Design the main housing shell of a benchtop diagnostic instrument, which may measure 280 × 430 × 180 mm and weigh 10 kg, is lifted by its housing, and is wiped with water, ethanol and dilute bleach. In mm from the centre plane (x), the housing's rear face (y) and the bench (z), the shell is lowered over a frame whose rear panel, 208 wide with its face at y 4, takes M3 screws at x ±99.5, z 119 and x ±98, z 27.5; the panel's fan and sockets, within x ±92 and below z 127, stay accessible. Separate parts are bonded in: a fascia in the middle from y 56 forward, 165 wide at z 126 and 191 at z 146; a 2 mm thick-rimmed vent in each flank, with corners at y/z 268/105, 335/105, 351/42 and 283/40; and a skirt below, 216 wide, whose 4 mm thick top flange is 245 wide and lies inside the shell's lower edge, at z 22.5 behind and 27 in front. Yearly need: 1,000.

This is a large curved shell that must drop over the equipment and receive four bonded parts. At 1,000 a year it is reaction-cast in polyurethane from an aluminium tool, then painted; a steel injection tool of this size would be hard to repay.

The walls are 4 mm thick. The flanks lean inward all the way up from a foot 254 mm wide, and nothing turns in under them, so the core can leave downward.

At the rear, a 4 mm frame lies on the panel. Its opening is 185 mm wide and reaches z 128, which leaves fan and sockets free, and its two legs run down to 2.5 mm above the bench. The screw holes are 4.5 mm wide, which gives an M3 screw 0.75 mm of play each way for casting tolerance.

The middle is an open channel, whose edges turn down into rims that give the fascia's glue a face. Each vent sits flush in a rebate 2 mm deep, on a ledge 3.4 mm wide.

CAD program (CadQuery, mm):

```python
"""Cover."""

import math
import cadquery as cq

HALF, REAR = 104, 4
WALL = 4
SHOULDER_R = 18
REAR_R = 3
COVER_HOLE = 4.5
COVE_R = 2.5
SKIRT_Z, LEDGE_REAR, LEDGE_FRONT = 2.5, 22.5, 27
OPENING_HALF, OPENING_TOP, OPENING_R = 92.5, 128, 6
FLANK = [(15, 127.2), (85, 123.8), (165, 116)]  # z, half width
FLANK_TUCK = [(100, 0), (190, 0), (250, 0), (300, 1.5), (340, 6.5), (372, 14), (400, 24)]  # y, drawn in by
ROOF = [(-10, 160), (75, 159), (165, 155.5), (240, 150), (303, 141.5), (344, 129), (366, 108), (379, 70), (387, 20)]  # y, z
ROOF_SWEEP = 20  # the nose falls back by this at the flanks
RIM_FOOT = [(-10, 139), (75, 140), (165, 142), (240, 140), (295, 132), (330, 118), (351, 98), (363, 66), (371, 20)]
TROUGH = [(61, 20), (61.5, 50), (64, 78), (70, 103), (82.5, 126), (95.5, 146), (108, 167)]  # half width, z
TROUGH_SIDE = [(4, 170), (56, 147.5), (56, 0), (410, 0), (410, 170)]  # y, z: it ends in a slope at the rear
VENT = [(268, 105), (335, 105), (351, 42), (283, 40)]  # y, z
VENT_T = 2
REAR_CAPS = [(s * x, z) for x, z in ((99.5, 119), (98, 27.5)) for s in (-1, 1)]


def across(y):
    """The upright plane at y, with x and z as its axes; its normal points to the rear."""
    return cq.Workplane("XZ", origin=(0, y, 0))


def shifted(points, by):
    """The points of a curve, moved to its right."""
    ways = [(q[0] - p[0], q[1] - p[1]) for p, q in zip([points[0], *points], [*points[1:], points[-1]])]
    return [(u + by * dy / math.hypot(dx, dy), v - by * dx / math.hypot(dx, dy))
            for (u, v), (dx, dy) in zip(points, ways)]


def symmetric(plane, side):
    """A closed outline: a curved side, its mirror image and the straight lines between them."""
    x, y = side[-1]
    return plane.spline(side).lineTo(-x, y).spline([(-u, v) for u, v in reversed(side)]).close()


def above(plane):
    """All the space on the normal's side of a plane."""
    return plane.rect(1000, 1000).extrude(500)


def flank_body(inset):
    sections = []
    for z, half in FLANK:
        side = [(half - inset, inset), *shifted([(half - tuck, y) for y, tuck in FLANK_TUCK], -inset)]
        sections.append(symmetric(cq.Workplane("XY", origin=(0, 0, z)), side).val())
    return cq.Workplane(obj=cq.Solid.makeLoft(sections))


def roof_body(rows):
    sections = []
    for x, sweep_back in ((-130, ROOF_SWEEP), (0, 0), (130, ROOF_SWEEP)):
        line = [(y - sweep_back * (max(y, 0) / ROOF[-1][0]) ** 2, z) for y, z in rows]
        section = cq.Workplane("YZ", origin=(x, 0, 0)).spline(line).lineTo(line[0][0], line[-1][1]).close()
        sections.append(section.val())
    return cq.Workplane(obj=cq.Solid.makeLoft(sections))


def ledge(lift=0):
    return cq.Workplane(cq.Plane(
        origin=(0, 0, LEDGE_REAR + lift), xDir=(1, 0, 0), normal=(0, LEDGE_REAR - LEDGE_FRONT, ROOF[-1][0])))


def hull(inset=0):
    """The cover's outer body, or the body that lies inset under it."""
    body = flank_body(inset).intersect(roof_body(shifted(ROOF, inset)))
    body = body.edges().sort(lambda e: e.Length())[-2:].fillet(SHOULDER_R - inset)
    if not inset:
        body = body.intersect(above(ledge()))
        body = body.faces("<Z").edges().sort(lambda e: e.Length())[-2:].fillet(WALL - 0.5)
        body = body.faces("<Y").edges("not <Z").fillet(REAR_R)
    return body


def trough(grow=0):
    """The channel between the cover's cheeks, in which the fascia lies."""
    profile = cq.Workplane("YZ").polyline(TROUGH_SIDE).close()
    if grow:
        profile = profile.offset2D(grow, "intersection")
    channel = symmetric(across(400), shifted(TROUGH, grow)).extrude(400)
    return channel.intersect(profile.extrude(2 * HALF, both=True))


def vent_prism(side, inset):
    return (
        cq.Workplane("YZ", origin=(side * HALF, 0, 0))
        .polyline(VENT).close()
        .offset2D(-inset, "intersection")
        .extrude(side * 30)
        .edges("|X").fillet(7 - inset)
    )


def skirt_body():
    """The rear slice of the housing's foot, from which the opening leaves the two legs."""
    return (
        cq.Workplane("XY", origin=(0, 0, SKIRT_Z))
        .box(2 * (HALF + WALL), 20, LEDGE_FRONT + WALL - SKIRT_Z, centered=(True, False, False))
        .edges("|Z").fillet(REAR_R)
        .faces("<Z").edges().fillet(1.5)
        .cut(above(ledge(WALL)))
        .intersect(above(across(REAR)))
    )


cover = hull().cut(hull(WALL).cut(trough(WALL).cut(roof_body(RIM_FOOT)))).cut(trough())

# rebates for the vent panels
vent_floor = hull(VENT_T)
for side in (-1, 1):
    cover = cover.cut(vent_prism(side, -0.4).cut(vent_floor)).cut(vent_prism(side, 3))

# coves between the ledge and the legs
coves = (
    across(REAR)
    .pushPoints([(s * (HALF + WALL), LEDGE_REAR) for s in (-1, 1)])
    .rect(2 * COVE_R - 1, 2 * COVE_R - 1)
    .extrude(WALL - 1)
)
cove_rounds = (
    across(REAR)
    .pushPoints([(s * (HALF + WALL + COVE_R), LEDGE_REAR - COVE_R) for s in (-1, 1)])
    .circle(COVE_R)
    .extrude(WALL - 1)
)
cover = cover.union(skirt_body()).union(coves.cut(cove_rounds))

opening = (
    across(REAR + 1)
    .rect(2 * OPENING_HALF, 2 * OPENING_TOP)
    .extrude(2 * WALL)
    .edges("|Y").fillet(OPENING_R)
)
cap_holes = across(REAR + 1).pushPoints(REAR_CAPS).circle(COVER_HOLE / 2).extrude(WALL + 2)
cover = cover.cut(opening).cut(cap_holes)

result = cover
```
